Left rear cover of the robot's tower, 60 a year. Datum: floor, wheel axis (positive toward the lift) and centre plane.

It spans 209 to 1,410 mm in height. The mast moves within 119 mm of the centre plane. The lifted beam passes at +146. White covers overlap its front; their edge slants from −163 at 520 mm high to −128 at 1,205, then faster to −18 at 1,398. Brackets inside, 194 mm out at −61, hold it at heights 440, 730 and 1,262.

It carries a stop button (22 mm, −74, height 1,186, seat 208 out), a start button (22 mm, −88, 1,069, seat 222 out), two M40 gas sensors (−102, at 442 and 495), and on its rear a 42 mm sound pickup, 180 out at 1,164. Its rear also has a 13 mm light band from 838 to 1,052 high and a hand grip at 744 to 834. Knocks from people; flame-retardant.

A cover 1.2 m tall at 60 a year is vacuum formed over a plug, from flame-retardant ABS, and trimmed on a router. The wall is 3 mm.

Forming wants soft shapes, so the rear corner has a radius of 68 mm and the top edge 25 mm. The rear face stays near +95, some 50 mm behind the passing beam, and the inner edge stops 124 mm from the centre plane, 5 mm from the mast. Below a slanting brow the rear is scooped 13 to 17 mm deeper by the inner edge and up to 28 mm at the corner, where the radius widens to 112 mm.

Both buttons sit in round dimples with flat floors, so that they seat squarely on a leaning wall; the stop button's is about 14 mm deep. The front edge runs over 20 mm under the white covers and hides their joint. Openings for sensors, light band and grip are cut after forming. The visible face has no holes for fixing screws.

CAD program (build123d, mm):

```python
"""Plain shell."""

import math
from functools import cache
from build123d import *

WALL = 3
SHELL_TOP = 1410
DRAFT = 1
SHOULDER_ROWS = [(190, 255, 92), (430, 255, 92), (630, 250, 92), (830, 242, 93), (1030, 231, 94), (1230, 219, 94), (SHELL_TOP, 208, 92)]  # z, half width, rear
SHOULDER_R, WAIST_R, WAIST_IN, SHELL_IN, SHELL_EDGE_R = 68, 112, 13, 124, 25
SHELL_LAP = [(-185, 209), (-185, 800), (-150, 1230), (-45, SHELL_TOP)]  # under the white covers
BROW_AT, BROW_RISE = (121, 75, 975), (1.45, 0.4)
STOP_AT, STOP_FLOOR, KNOB_AT, KNOB_FLOOR = (-74, 1186), 208, (-88, 1069), 222  # y, z; x of the dimple's floor
BUTTON_HOLE = 22.3
SNIFFER_Y = -102
SNIFFER_Z = (442, 495)
SNIFFER_THREAD = 40
SNIFFER_HOLE = SNIFFER_THREAD + 0.6
STUB_AT = (180, 1164)
STUB_D = 42
GLOW_LINE, GLOW_W, GLOW_END = [(145, 838), (145, 965), (203, 1052)], 13, 21  # x, z; width; y where the cut stops, past the wall
GRIP_EDGE = [(160, 744), (192, 746), (224, 796), (224, 834), (160, 804)]
X = Vector(1, 0, 0)
Y = Vector(0, 1, 0)
CUT, KEEP = Mode.SUBTRACT, Mode.INTERSECT
UP = (Align.CENTER, Align.CENTER, Align.MIN)


def tan(degrees):
    return math.tan(math.radians(degrees))


def block(x, y, z, mode=Mode.ADD):
    with Locations((min(x), min(y), min(z))):
        Box(abs(x[1] - x[0]), abs(y[1] - y[0]), abs(z[1] - z[0]), align=Align.MIN, mode=mode)


def boss(places, way, d, length, mode=Mode.ADD):
    with Locations(*[Plane(origin=at, z_dir=way) for at in places]):
        Cylinder(d / 2, length, align=UP, mode=mode)


def drill(places, way, d, depth):
    boss(places, way, d, depth, CUT)


def figure(plane, corners):
    """A closed outline through (u, v) or (u, v, corner radius)."""
    with BuildSketch(plane) as sketch:
        points = [c[:2] for c in corners]
        turn = sum(a[0] * b[1] - b[0] * a[1] for a, b in zip(points, points[1:] + points[:1]))
        Polygon(*(points if turn > 0 else points[::-1]), align=None)
        for u, v, r in (c for c in corners if len(c) == 3):
            fillet(sketch.vertices().sort_by_distance((u, v, 0))[0], r)
    return sketch.sketch


def at_y(y):
    """The plane of (x, z) at y; its normal is -Y."""
    return Plane.XZ.offset(-y)


def rear_plan(z, half, rear, r, inset):
    lean = lambda x: rear - inset + (150 - x) * tan(3)
    return figure(Plane.XY.offset(z), [(100 - inset, -200 - inset), (half - inset, -200 - inset), (half - inset, lean(half - inset), r - inset), (100 - inset, lean(100 - inset))])


@cache
def waist(inset):
    with BuildPart() as skin:
        loft([rear_plan(z, half + 2, rear - WAIST_IN - (z - 190) / 200, WAIST_R, inset) for z, half, rear in SHOULDER_ROWS])
    return skin.part


@cache
def shoulder(inset):
    with BuildPart() as skin:
        loft([rear_plan(*row, SHOULDER_R, inset) for row in SHOULDER_ROWS])
        split(bisect_by=Plane(origin=(90, 0, SHELL_TOP - inset), z_dir=(tan(1.5 * DRAFT), 0, 1)), keep=Keep.BOTTOM)
        rim = skin.faces().sort_by(Axis.Z)[-1].edges()
        fillet([e for e in rim if e.center().X > 110 and e.center().Y > -190], SHELL_EDGE_R - inset)
    return skin.part


@cache
def shell_form(inset):
    """A dark shell: full at the shoulder, scooped below the brow, with dimples for the buttons."""
    brow = Plane(origin=BROW_AT, z_dir=(-BROW_RISE[0], -BROW_RISE[1], 1)).offset(inset)
    with BuildPart() as scoop:
        block((90, 300), (-120, 150), (180, 1300))
        split(bisect_by=brow, keep=Keep.BOTTOM)
        add(waist(inset), mode=CUT)
    with BuildPart() as form:
        add(shoulder(inset))
        add(scoop.part, mode=CUT)
        ledge = form.faces().filter_by(brow).face()
        fillet([e for e in ledge.edges() if e.center().X > 105 and e.center().Y > 15 and waist(inset).distance_to(e.center()) > 2], 6 - inset)
        for (y, z), floor, r in ((STOP_AT, STOP_FLOOR, 28), (KNOB_AT, KNOB_FLOOR, 22)):
            with Locations(Plane(origin=(floor - inset, y, z), z_dir=X)):
                Cone(r + 0.4 * inset, r + 0.4 * inset + 20, 24, align=UP, mode=CUT)
        fillet(form.edges().filter_by(GeomType.BSPLINE).filter_by(lambda e: e.is_closed), 6 - inset)
    return form.part


def glow_outline(y, width=GLOW_W):
    with BuildSketch(at_y(y)) as band:
        with BuildLine() as line:
            FilletPolyline(*GLOW_LINE, radius=90)
        SlotArc(line.wire(), width)
    return band.sketch


def grip_outline(y, grow=0):
    with BuildSketch(at_y(y)) as mouth:
        add(figure(Plane.XY, [(*c, 8) for c in GRIP_EDGE]))
        if grow:
            offset(amount=grow)
    return mouth.sketch


def lap_outline():
    return figure(Plane.YZ, [*SHELL_LAP, (SHELL_LAP[-1][0] + 7, SHELL_TOP + 12), (150, SHELL_TOP + 12), (150, SHELL_LAP[0][1])])


@cache
def dark_shell():
    with BuildPart() as shell:
        add(shell_form(0))
        add(shell_form(WALL), mode=CUT)
        extrude(lap_outline().moved(Location((SHELL_IN, 0, 0))), 200, mode=KEEP)
        drill([(190, *STOP_AT), (190, *KNOB_AT)], X, BUTTON_HOLE, 60)
        drill([(230, SNIFFER_Y, z) for z in SNIFFER_Z], X, SNIFFER_HOLE, 40)
        drill([(STUB_AT[0], 60, STUB_AT[1])], Y, STUB_D, 50)
        extrude(glow_outline(100), 100 - GLOW_END, mode=CUT)
        extrude(grip_outline(100), 95, mode=CUT)
    return shell.part


part = dark_shell()

with BuildPart() as twin:
    add(part)
    mirror(about=Plane.YZ, mode=Mode.REPLACE)

result = twin.part
```
